A drone's spray tank is filled by hand through an opening in its sloping rear shoulder. Design the neck for that opening. Datum: centre of the opening on the tank's outer face.

1. The tank is blow-moulded HDPE with a 2 mm wall. The opening is 64 mm across; the face round it slopes 25° from level.
2. The joint to the tank must be permanent and tight, with no fasteners through the wall.
3. The level top of the tank is 22.4 mm above the datum. It must be possible to fill to that height without spilling over the neck.
4. A screw cap closes it: M76 × 2, with 10.5 mm of thread. Its flat rubber seal is 1.5 mm thick and 66 mm inside, and must seal hand tight.
5. A suction foot 30 mm across must pass through.
6. Crop chemicals, sun, daily rinsing.
7. 3,000 a year.

A permanent joint to HDPE means welding, and welding means the same material. The neck is therefore moulded HDPE with an 80 mm flange, 2.5 mm thick. A spigot below it, 63.6 mm across at the flange, centres it in the opening.

Fill height sets its length. At 42 mm along the tilted axis, with a 68 mm mouth, the lower lip stands 42 cos 25° − 34 sin 25° = 23.7 mm above the datum. That is 1.3 mm over the tank's top. Length alone doesn't let the tank fill that far, because the neck's way out for air closes when the liquid reaches the spigot's upper edge, 29.8 sin 25° − 2.5 cos 25° = 10.3 mm above the datum. The inside of the top lies at 20.4 mm, so without another way out 10 mm of air stays under it, and more liquid only climbs the neck and spills. The tank as drawn has no vent, so need 3 is missed until it gets one. Before the neck is made, this is asked of the tank's designer: a 3 mm hole at the rear of the level top, with a stopper that is opened for filling and shut before flight. The hole runs up through a nib 3 mm high. Its mouth then stands at 22.4 + 3 = 25.4 mm, so an overfull tank runs over the neck's lip and not out of the vent.

The rim carries a bead 0.7 mm wide and 0.6 mm high. Hand force on the cap is concentrated on that ring, where a broad flat rim would need a harder turn.

The M76 × 2 thread covers the top 13 mm and is cut on a lathe after moulding. The wall below it is 2.7 to 3.4 mm. The narrowest passage, 59.6 mm at the spigot, lets the suction foot through.

The part in CadQuery (millimetres):

```python
"""Filler neck. Welded to the tank's sloping shoulder; a spigot centres it in the opening.
From the datum, z runs out along the neck's axis, 25 degrees from plumb."""

import cadquery as cq

FILLER_D = 76
FILLER_BORE = 68
FILLER_H = 42
FILLER_CAP_H = 17
FILLER_BEAD = 0.7


def about_z(profile):
    """Revolves a profile of (radius, z)."""
    return cq.Workplane("XZ").polyline(profile).close().revolve(360, (0, 0, 0), (0, 1, 0))


NECK_THREAD, NECK_RIM = FILLER_H - FILLER_CAP_H + 3, FILLER_H - 0.6

r, b = FILLER_D / 2, FILLER_BORE / 2
neck = about_z([(b - 4.2, -2.5), (b - 2.4, -2.5), (b - 2.2, 0), (r + 2, 0), (r + 2, 2.5), (r - 1.2, 3), (r - 1.5, NECK_THREAD - 1.5), (r, NECK_THREAD), (r, NECK_RIM - 1.3), (r - 1.3, NECK_RIM),
                (b + FILLER_BEAD + 0.5, NECK_RIM), (b + FILLER_BEAD, FILLER_H), (b, FILLER_H), (b - 0.6, 3), (b - 4, 2.4)])

result = neck
```
